Drive wheel for a light indoor robot, mounted directly on a motor shaft. Distances run outward from the wheel's inner face.

- Shaft: 4.98 mm in diameter, ending at 9.5 mm, with a flat 2 mm from its axis.
- A 7 mm spacer on the shaft stops the wheel at 1.5 mm.
- Motor screw heads end 2.1 mm short of the inner face, 22 mm from the axis.
- Rubber tyre: bore 41.5 mm as moulded, 48 mm outside, 8 mm wide, lying from 1 to 9 mm. A 4.1 mm peg inside it, at 6 mm, keys it to the wheel.
- Outer face no further out than 16 mm.
- Loads: 69 N radial, 0.18 N·m.
- The wheel must come off with a hand tool once the tyre is off.
- 600 a year.

A wheel on a bare shaft must run true, so tyre seat, back and bore are turned from 6061 bar in one chucking. The dish and windows are then milled.

The seat is 42 mm, which stretches the tyre by 0.5 mm, between 44 mm flanges 1 mm wide. A 1.5 mm web joins rim and hub; its inner face meets the spacer at 1.5 mm. Four 12 mm windows lighten it, with four 2 mm holes between them.

The 10 mm hub has a 5 mm bore and one M2.5 cross thread, so a set screw can bear on the shaft's flat. A 4 mm hole through the rim, in line with it, lets the key reach the screw. The same hole takes the tyre's peg, so one feature serves both. The wheel is 10 mm wide overall.

CAD program (CadQuery, mm):

```python
"""Wheel. Z = 0 is the face toward the motor; the dish opens outward."""

import cadquery as cq

TYRE_W = 8
WHEEL_W, FLANGE_D, SEAT_D, RIM_BORE, WEB_T, DISH_R = 10, 44, 42, 40, 1.5, 1
BACK_RECESS, RECESS_R = 1.5, 0.5
WEB_TOP = BACK_RECESS + WEB_T
FLANGE_W = (WHEEL_W - TYRE_W) / 2
HUB_D, HUB_CHAMFER, WHEEL_BORE, EDGE_BREAK = 10, 0.8, 5, 0.3  # the bore is 5 H7
WINDOWS, WINDOW_D, WINDOW_PCD, SPOKE_HOLE_D, SPOKE_HOLE_PCD = 4, 12, 25, 2, 24
KEY_HOLE_D, SET_SCREW_Z = 4, 6
SET_SCREW_D = 2.5

flange, seat, rim, hub, bore = FLANGE_D / 2, SEAT_D / 2, RIM_BORE / 2, HUB_D / 2, WHEEL_BORE / 2

wheel = (
    cq.Workplane("XZ")
    # Back of the web
    .moveTo(bore + EDGE_BREAK, BACK_RECESS)
    .lineTo(rim - RECESS_R, BACK_RECESS)
    .tangentArcPoint((rim, BACK_RECESS - RECESS_R), relative=False)
    # Rim, with the tyre seat between its flanges
    .lineTo(rim, EDGE_BREAK)
    .lineTo(rim + EDGE_BREAK, 0)
    .lineTo(flange - EDGE_BREAK, 0)
    .lineTo(flange, EDGE_BREAK)
    .lineTo(flange, FLANGE_W)
    .lineTo(seat, FLANGE_W)
    .lineTo(seat, WHEEL_W - FLANGE_W)
    .lineTo(flange, WHEEL_W - FLANGE_W)
    .lineTo(flange, WHEEL_W - EDGE_BREAK)
    .lineTo(flange - EDGE_BREAK, WHEEL_W)
    .lineTo(rim + EDGE_BREAK, WHEEL_W)
    .lineTo(rim, WHEEL_W - EDGE_BREAK)
    # Dish
    .lineTo(rim, WEB_TOP + DISH_R)
    .tangentArcPoint((rim - DISH_R, WEB_TOP), relative=False)
    .lineTo(hub + DISH_R, WEB_TOP)
    .tangentArcPoint((hub, WEB_TOP + DISH_R), relative=False)
    # Hub and bore
    .lineTo(hub, WHEEL_W - HUB_CHAMFER)
    .lineTo(hub - HUB_CHAMFER, WHEEL_W)
    .lineTo(bore + EDGE_BREAK, WHEEL_W)
    .lineTo(bore, WHEEL_W - EDGE_BREAK)
    .lineTo(bore, BACK_RECESS + EDGE_BREAK)
    .close()
    .revolve(360, (0, 0, 0), (0, 1, 0))
)

windows = (
    cq.Workplane("XY")
    .polarArray(WINDOW_PCD / 2, 0, 360, WINDOWS)
    .circle(WINDOW_D / 2)
    .extrude(WHEEL_W)
)
spoke_holes = (
    cq.Workplane("XY")
    .polarArray(SPOKE_HOLE_PCD / 2, 180 / WINDOWS, 360, WINDOWS)
    .circle(SPOKE_HOLE_D / 2)
    .extrude(WHEEL_W)
)

# The set screw's thread, and the way for its key through the rim
set_screw = cq.Workplane("YZ", origin=(0, 0, SET_SCREW_Z)).circle(SET_SCREW_D / 2).extrude(hub + 1)
key_hole = (
    cq.Workplane("YZ", origin=(rim - 1, 0, SET_SCREW_Z))
    .circle(KEY_HOLE_D / 2)
    .extrude(flange - rim + 1)
)

result = wheel.cut(windows).cut(spoke_holes).cut(set_screw).cut(key_hole)
```
